At one end, the deck of a scissor lift table rests on two fixed pivots. Their lugs stand out from this part, which passes the pivot forces into the deck's frame.

Positions are from the deck's centreline, and depths from the underside of the deck sheet:

- Side tubes close its ends, at ±606 mm.
- Lugs 35 mm wide meet its inner face at ±390 mm, down to 56 mm deep. Each pivot's axis is 100 mm from that face.
- Lengthwise stringers meet the same face at ±275 mm, with gussets that reach 60 mm deep.
- Ribs for the deck's overhang meet the outer face at ±230 mm.
- The deck's skirt hides what is less than 62 mm deep.
- With 1500 kg spread on the deck, each pivot pushes up with 4.8 kN. No permanent set is allowed.

300 tables a year, used in dry, dusty rooms.

Each pivot pushes up well to one side of this part, so it is twisted as well as bent. A closed section suits that. I use S235 tube, 60 mm high and 40 mm wide with a 5 mm wall, sawn square to 1212 mm.

The pivot is 120 mm from the tube's middle, so the twist is 4.8 × 0.12 = 0.58 kN m. If the tube carried all of it to one side, the shear would be 576,000 / (2 × 35 × 55 × 5) = 30 N/mm². A 3 mm wall would have 46, with bending still to come on top. Bending included, I estimate 136 N/mm² with 1000 kg on a central pallet, which is still to be tested. In proportion, 1500 kg gives 136 × 1.5 = 204 N/mm², under the 235 at which S235 yields.

The 60 mm height matches the gussets. Their lower edges meet the tube at its bottom wall, so the stringers can take the twist from both top and bottom.

The side tubes close both ends, so a 4 mm vent in the middle of the underside lets out air heated by welding.

The part in CadQuery (millimetres):

```python
"""Cross tube, centred on the origin; the underside of the deck sheet is at z = 30."""

import cadquery as cq

WELD_VENT = 4  # in each tube that is welded shut
DECK_W = 1300
DECK_T = 4
FRAME_TUBE = (40, 60, 3)  # wide, high, wall
CROSS_TUBE = (*FRAME_TUBE[:2], 5)  # the deck lugs twist it, so its wall is thicker
SIDE_TUBE_Y = DECK_W / 2 - DECK_T - FRAME_TUBE[0] / 2
CROSS_TUBE_L = 2 * SIDE_TUBE_Y - FRAME_TUBE[0]


def box_tube(size, length):
    """A sawn hollow section along y."""
    wide, high, wall = size
    bore = (
        cq.Workplane("XY")
        .box(wide - 2 * wall, length, high - 2 * wall)
        .edges("|Y")
        .fillet(wall)
    )
    return (
        cq.Workplane("XY")
        .box(wide, length, high)
        .edges("|Y")
        .fillet(2 * wall)
        .cut(bore)
    )


size = CROSS_TUBE
length = CROSS_TUBE_L

_, high, wall = size
vent = (
    cq.Workplane("XY", origin=(0, 0, -high / 2))
    .circle(WELD_VENT / 2)
    .extrude(2 * wall)
)

result = box_tube(size, length).cut(vent)
```
